- Leads spinning, dusty air up from an inlet chamber into the separator of a vacuum station's dirt cup.
- Datum: cup axis, z = 0 at the floor of the chamber's round socket.
- Below: socket 6 mm deep, bore 30.0 at its floor and 30.2 at its rim; rim 34 outside. The air enters through a 26 mm eye in the socket's floor.
- Above: a flange with a 39.6 mm hole, underside at z = 27. The cone is joined to it for good.
- Grit falls past the outside through openings that start 24 mm from the axis. Stay inside that radius.
- The user lifts separator and cone out of the socket to empty the cup.
- Sand, hair and room temperature. 60,000 a year.

Two bores are given, 26 mm below and 39.6 above, and the air should meet no step between them. So the piece is a thin funnel, moulded in ABS: inside and outside both widen upward, and a plain two-part mould releases it.

The neck is 6 mm long and tapers from 30.0 to 29.7 mm, which slides into the socket and out again by hand. Above it the wall opens at about 27° from the axis, then runs nearly straight for the last 8 mm to the flange. The wall is 1.4 to 1.9 mm thick.

Six outside ribs, 1.6 mm thick at the flange and 1.2 mm at their feet, stiffen the funnel. Their feet end at the socket's rim, so the neck can't sink deeper. They reach a radius of 23.1 mm, clear of the falling grit.

The part in FreeCAD (millimetres):

```python
"""Cyclone cone. Here z = 0 is the cup's underside; the socket's floor is at z = 22."""

import math
import FreeCAD as App
import Part
from FreeCAD import Vector

DRAFT = 0.6
WALL = 2
VOLUTE_H = 22
NECK_Z = 28
CONE_R = 21.5
CONE_KNEE = 41
SHROUD_Z = (51, 103)
ORIGIN = Vector(0, 0, 0)
UP = Vector(0, 0, 1)


def spin(*profile):
    """Revolves a profile of (radius, z) about the z axis."""
    points = [Vector(r, 0, z) for r, z in profile]
    return Part.Face(Part.makePolygon(points + points[:1])).revolve(ORIGIN, UP, 360)


top = SHROUD_Z[0] - WALL

# six ribs, from three drafted bars across the axis
ring = spin((14.5, NECK_Z), (16.6, NECK_Z), (CONE_R + 1.5, CONE_KNEE), (CONE_R + 1.6, top), (CONE_R - 1, top), (CONE_R - 1, CONE_KNEE))
ring = ring.rotated(ORIGIN, UP, 30)  # keeps the seam between the ribs
foot = 0.8 - (top - NECK_Z) * math.tan(math.radians(DRAFT))
section = [Vector(-40, y, z) for y, z in ((-foot, NECK_Z), (foot, NECK_Z), (0.8, top), (-0.8, top))]
bar = Part.Face(Part.makePolygon(section + section[:1])).extrude(Vector(80, 0, 0))
ribs = [ring.common(bar.rotated(ORIGIN, UP, 60 * k)) for k in range(3)]

cone = spin((13, VOLUTE_H), (14.85, VOLUTE_H), (15, NECK_Z), (CONE_R, CONE_KNEE), (CONE_R + 0.1, top), (CONE_R - 1.7, top), (CONE_R - 1.8, CONE_KNEE - 0.4), (13.15, NECK_Z + 0.4))

result = cone.multiFuse(ribs).removeSplitter()
Part.show(result)
```
